A drive tray shows activity as a ring of four lights, with a small status sign in the middle. This clear piece passes the light through the tray's handle.

- Seat in the handle: 10.5 mm across and 1.7 deep, on a ledge 0.7 wide and 0.7 thick.
- Three slots cut the ledge at right, top and left, each 1.35 wide and reaching 5.07 from the centre.
- Light comes from fixed pipes that end 1.3 behind the seat's floor: four of 1.8 diameter at ±2.7 across and ±2.7 up, and one of 2.4 in the centre.
- A dark mask, 1 thick and 10.2 across, is moulded on the front and must leave only the signs clear.
- It must go in one way up.
- Glue on the ledge holds it in the handle.
- Indoor use, no load; 500,000 a year.

Light has to pass and the mask has to bond, so this is the clear PC first shot of a two-shot moulding, gated on its rim.

The base is a disc 10.2 mm across and 1 mm thick, which leaves 0.15 mm all round in the seat. The windows rise 1 mm from it, level with the mask's face, so the second shot fills round them. Four arcs lie between radii of 3.1 and 4.15 mm. The outer pipes sit at 3.8 mm radius, one behind the middle of each arc, and 1.2 mm gaps separate the arcs. Two bars 2.6 mm wide, one 0.5 and one 1.1 high, make the status sign over the centre pipe.

Behind the disc stand three keys, 1.2 wide and 0.5 high. They centre the lens in the ledge's slots. With the fourth quarter left empty, it fits only upright.

CAD program (CadQuery, mm):

```python
"""Ring lens."""

import cadquery as cq

slide_play = 0.1
ring_d = 10.2
mask_t = 1
lens_t = 1
arc_rs, arc_gap = (3.1, 4.15), 1.2
icon_w, icon_bar, icon_disc, icon_z = 2.6, 0.5, 1.1, 1
key_l = 1
key_w = 1.2
key_h = 0.5


def ring_keys():
    return (
        cq.Workplane("XY")
        .polarArray((ring_d - key_l) / 2 - slide_play, 0, 90, 3, fill=False)
        .rect(key_l, key_w)
        .extrude(-lens_t - key_h)
    )


def ring_windows():
    """Four arcs for the activity light and two bars for the status light."""
    windows = cq.Workplane("XY").circle(arc_rs[1]).circle(arc_rs[0]).extrude(mask_t)
    for size in ((ring_d, arc_gap), (arc_gap, ring_d)):
        windows = windows.cut(cq.Workplane("XY").rect(*size).extrude(mask_t))
    for z, height in ((icon_z, icon_bar), (-icon_z, icon_disc)):
        windows = windows.union(
            cq.Workplane("XY").center(0, z).slot2D(icon_w, height).extrude(mask_t)
        )
    return windows


lens = (
    cq.Workplane("XY")
    .circle(ring_d / 2)
    .extrude(-lens_t)
    .union(ring_windows())
    .union(ring_keys())
)

result = lens
```
